The feed gears of a ball launcher run on the outside of its column, within reach of long hair. This piece encloses them. Datum: main shaft axis and the column's flat side; u back, v up, heights outward.

- Main gear: 59 mm across at (0, 0), hub end at height 23.5. It slides on its shaft, and only the cover keeps it there.
- Second gear: 49 mm across, (8.7, 32.6), top at 19.5. First gear: 33 mm across, (−13, 51.6), top at 12.5. Both turn on 3 mm pins that end at 23 and need support there.
- Motor pinion: (−18, 70), top at 7.2, on a 2.3 mm shaft that ends at 12.5. It mustn't creep off.
- Column posts: (46, −22), (22, 75.5), (−25, 27), ends at height 24, for 2.9 mm screws.
- A 6 mm cable enters at (48, 32) through a snap-in bushing for a 12.7 mm hole with flats 11.5 apart, and plugs in at (58, −10). Its cores mustn't touch the gears.
- The feed motor's two leads come out of the column at (1, 71) and go back in at (58, 64), through 8 mm holes. They mustn't touch the gears either.
- Room: u −35 to 69, height 29.
- 4,000 a year.

The tallest thing inside is the main gear's hub at 23.5 mm. A 2 mm roof resting on the posts at 24 mm clears it by 0.5 mm, close enough to keep the gear on its shaft, and gives a cover 26 mm deep. In plan it spans 98 by 117 mm, with 14 mm corners, and takes in all the gears and the plug.

It is a shallow box with bosses on its roof, so it moulds in ABS with a plain two-part tool, with 1° of draft on the walls and 0.6° on the bosses, their holes and the partition.

Two bosses reach down to the gears and hold the pins' outer ends in 3.25 mm holes, so tooth forces don't bend the pins as cantilevers. They end 0.3 mm above the gears, which also keeps those in place. A third boss ends 0.4 mm above the pinion and stops it from creeping off its shaft.

A 1.2 mm partition runs from the upper edge to the lower one, with the gears on one side and the cable's cores and the motor's leads on the other. The flats of the cable's hole keep the bushing from turning.

The part in FreeCAD (millimetres):

```python
"""Gear cover. Keeps hair out of the gears, holds their pins' outer ends, and keeps the pinion on its shaft. A partition shuts the leads off from the gears."""

import math
import FreeCAD as App
import Part
from FreeCAD import Vector

DRAFT = 1
FINE_DRAFT = 0.6
THIN_WALL = 2
CLEAR_D = 3.2
TRUNK_HOLE_D = 12.7
TRUNK_HOLE_FLATS = 11.5
FOOT_HALF = 41.5
FINE_MODULE = 0.5
FEED_MODULE = 0.8
PINION_TEETH = 12
FIRST_TEETH, SECOND_TEETH, MAIN_TEETH = 64, 60, 72  # 160 : 1
FEED_MOTOR, SECOND_TURN, MESH_PLAY, PINION_L = (-18, 70), 75, 0.1, 4.2  # the axes stand MESH_PLAY further apart than the pitch circles ask
PINION_W = 44.5
MAIN_W = 54.5
CASE_FRONT, CASE_BACK, CASE_LOW, CASE_HIGH, CASE_R, CASE_H = -34, 64.4, -34, 83, 14, 26
CASE_POSTS = [(46, -22), (22, 75.5), (-25, 27)]
TRUNK_AT, PARTITION = (48, 32), [(-5.5, CASE_HIGH), (-5.5, 69.5), (4, 60.5), (24, 59.5), (36.5, 45), (36.5, CASE_LOW)]


def slope(angle):
    return math.tan(math.radians(angle))


def polar(r, angle, centre=(0, 0)):
    return centre[0] + r * math.cos(math.radians(angle)), centre[1] + r * math.sin(math.radians(angle))


def bearing_of(start, end):
    return math.degrees(math.atan2(end[1] - start[1], end[0] - start[0]))


def outline(points, radii, z=0):
    """A polygon at height z, its corners rounded by one radius each."""
    points = [Vector(p[0], p[1], z) for p in points]
    corners = []
    for i, (point, r) in enumerate(zip(points, radii)):
        along = (point - points[i - 1]).normalize()
        ahead = (points[(i + 1) % len(points)] - point).normalize()
        half = along.getAngle(ahead) / 2
        reach = r * math.tan(half)
        middle = point + (ahead - along).normalize() * (r / math.cos(half) - r)
        corners.append((point - along * reach, middle, point + ahead * reach))
    edges = []
    for i, (start, middle, end) in enumerate(corners):
        if radii[i]:
            edges.append(Part.Arc(start, middle, end).toShape())
        edges.append(Part.LineSegment(end, corners[(i + 1) % len(corners)][0]).toShape())
    return Part.Wire(edges)


def oblong(x0, x1, y0, y1, r, z=0):
    return outline([(x0, y0), (x1, y0), (x1, y1), (x0, y1)], [r] * 4, z)


def rib_line(points, r, t, z=0):
    """The section of a rib that follows a line with rounded corners."""
    points = [Vector(p[0], p[1], 0) for p in points]
    ways = [(b - a).normalize() for a, b in zip(points, points[1:])]
    left, right, left_radii, right_radii = [], [], [], []
    for i, point in enumerate(points):
        before, after = ways[max(i - 1, 0)], ways[min(i, len(ways) - 1)]
        side = Vector(-before.y - after.y, before.x + after.x, 0) * (t / 2 / (1 + before.dot(after)))
        left.append(point + side)
        right.append(point - side)
        if 0 < i < len(points) - 1:
            turn = math.copysign(t / 2, before.cross(after).z)
            left_radii.append(r - turn)
            right_radii.append(r + turn)
        else:
            left_radii.append(0)
            right_radii.append(0)
    return outline(left + right[::-1], left_radii + right_radii[::-1], z)


def boss(d, tip, root, at):
    h = root - tip
    return Part.makeCone(d / 2, d / 2 + h * slope(FINE_DRAFT), h, Vector(at[0], at[1], tip))


def core_pin(d, mouth, floor, at):
    h = floor - mouth
    return Part.makeCone(d / 2, d / 2 - h * slope(FINE_DRAFT), h, Vector(at[0], at[1], mouth))


def between(a, ra, b, rb):
    """The point ra from a and rb from b, left of the line from a to b."""
    d = math.dist(a, b)
    return polar(ra, bearing_of(a, b) + math.degrees(math.acos((ra ** 2 + d ** 2 - rb ** 2) / (2 * ra * d))), a)


SECOND_AT = polar(FEED_MODULE * (PINION_TEETH + MAIN_TEETH) / 2 + MESH_PLAY, SECOND_TURN)
FIRST_AT = between(SECOND_AT, FEED_MODULE * (PINION_TEETH + SECOND_TEETH) / 2 + MESH_PLAY, FEED_MOTOR, FINE_MODULE * (PINION_TEETH + FIRST_TEETH) / 2 + MESH_PLAY)


def case_body(wall=0):
    """The body of a drafted shell with a rounded floor edge; with a wall, the room in it."""
    floor = CASE_H - wall
    sections = []
    for z in (0, floor):
        by = wall + z * slope(DRAFT)
        sections.append(oblong(CASE_FRONT + by, CASE_BACK - by, CASE_LOW + by, CASE_HIGH - by, CASE_R - by, z))
    body = Part.makeLoft(sections, True, True)
    return body.makeFillet(3 - wall, [e for e in body.Edges if e.BoundBox.ZMin > floor - 0.01])


roof = CASE_H - THIN_WALL
part = case_body().cut(case_body(THIN_WALL))

partition = Part.makeLoft([
    rib_line(PARTITION, 3, 1.2),
    rib_line(PARTITION, 3, 1.2 + 2 * CASE_H * slope(FINE_DRAFT), CASE_H),
], True, True)
part = part.fuse(partition.common(case_body(THIN_WALL / 2))).removeSplitter()

for at, top in ((FIRST_AT, MAIN_W - 0.2), (SECOND_AT, MAIN_W + 6.8), (FEED_MOTOR, PINION_W + PINION_L + 0.4)):
    part = part.fuse(boss(6, top - FOOT_HALF, roof, at)).removeSplitter()
    part = part.cut(core_pin(3.25, top - FOOT_HALF, roof, at))

for x, y in CASE_POSTS:
    part = part.cut(Part.makeCylinder(CLEAR_D / 2, CASE_H + 2, Vector(x, y, -1)))

x, y = TRUNK_AT
trunk_hole = Part.makeCylinder(TRUNK_HOLE_D / 2, THIN_WALL + 2, Vector(x, y, roof - 1))
flats = Part.makeBox(2 * TRUNK_HOLE_D, TRUNK_HOLE_FLATS, THIN_WALL + 4, Vector(x - TRUNK_HOLE_D, y - TRUNK_HOLE_FLATS / 2, roof - 2))
part = part.cut(trunk_hole.common(flats))

result = part.removeSplitter()
Part.show(result)
```
